Behind each of two air inlets on a motor's plastic rear cover lies a foam filter. Each needs an outer guard that lets air in, keeps the foam in place and comes off easily for cleaning.

The cover's outer face is the datum, with positions taken from the inlet's centre.

- The recess for the guard is 28.3 x 42.3 mm with 2 mm corners, and 2 mm deep.
- The foam, 26 x 40 mm, has its outer face 2.6 mm below the datum.
- An 11 mm boss rises through the foam's middle to the recess's floor and holds an M4 threaded insert.

No opening may be wider than 6 mm. The guard meets slurry, kicks and a fan's suction. That makes 16,000 a year.

The guard is a flat plate of flame-retardant PA6-GF30, 28 x 42 mm and 2 mm thick. It fills the recess flush, with 0.15 to 0.25 mm of play a side, so a kick finds no edge.

Eight slots, 23 mm long and 3 mm wide, stand at a pitch of 4.8 mm. That is half the permitted width and leaves bars of 1.8 mm. The open area is about 460 mm². A solid disc 13 mm across stays in the middle, where the plate rests on the boss.

A single M4 screw through a 4.5 mm hole holds it, so the user undoes one screw to wash the foam. The 0.6 mm between foam and plate lets air spread behind the bars, so more of the foam is used.

It is injection moulded. All openings run straight through, so the tool needs no slides.

The part in FreeCAD (millimetres):

```python
"""Filter grille. Its inner face is at z = 0, on the recess's floor 2 mm below the datum; z points outward."""

from math import radians, tan
import FreeCAD as App
import Part
from FreeCAD import Vector

SCREW_HOLE = 4.5
FILTER = (26, 40, 6)
FILTER_BOSS = 11
GRILLE = 2


def outline(r, z, corners):
    """A closed wire of arcs, each given as (x, y, start angle, end angle), joined by lines."""
    arcs = [
        Part.makeCircle(r, Vector(x, y, z), Vector(0, 0, 1), a0, a1)
        for x, y, a0, a1 in corners
    ]
    edges = []
    for arc, following in zip(arcs, arcs[1:] + arcs[:1]):
        edges.append(arc)
        edges.append(Part.makeLine(arc.Vertexes[-1].Point, following.Vertexes[0].Point))
    return Part.Wire(edges)


def rounded_rect(w, h, r, z):
    """A centred rectangle, w by h, with corners r."""
    x, y = w / 2 - r, h / 2 - r
    return outline(
        r, z, [(x, y, 0, 90), (-x, y, 90, 180), (-x, -y, 180, 270), (x, -y, 270, 360)]
    )


def pad(w, h, z0, z1, draft, r):
    """A block, w by h at z0 with corners r, that narrows toward z1 by its draft."""
    less = 2 * abs(z1 - z0) * tan(radians(draft))
    start = rounded_rect(w, h, r, z0)
    end = rounded_rect(w - less, h - less, r, z1)
    return Part.makeLoft([start, end], True, True)


def air_slots(z0, z1):
    """Eight slots through the grille."""
    boss = Part.makeCylinder(FILTER_BOSS / 2 + 1, z1 - z0, Vector(0, 0, z0))
    x = (FILTER[0] - 3 - 3) / 2
    slots = []
    for i in range(8):
        y = (i - 3.5) * 4.8
        wire = outline(3 / 2, z0, [(x, y, -90, 90), (-x, y, 90, 270)])
        slots.append(Part.Face(wire).extrude(Vector(0, 0, z1 - z0)))
    return Part.makeCompound(slots).cut(boss)


screw_hole = Part.makeCylinder(SCREW_HOLE / 2, GRILLE + 2, Vector(0, 0, -1))

result = (
    pad(FILTER[0] + 2, FILTER[1] + 2, 0, GRILLE, 1, 2)
    .cut(air_slots(0, GRILLE))
    .cut(screw_hole)
)
Part.show(result)
```
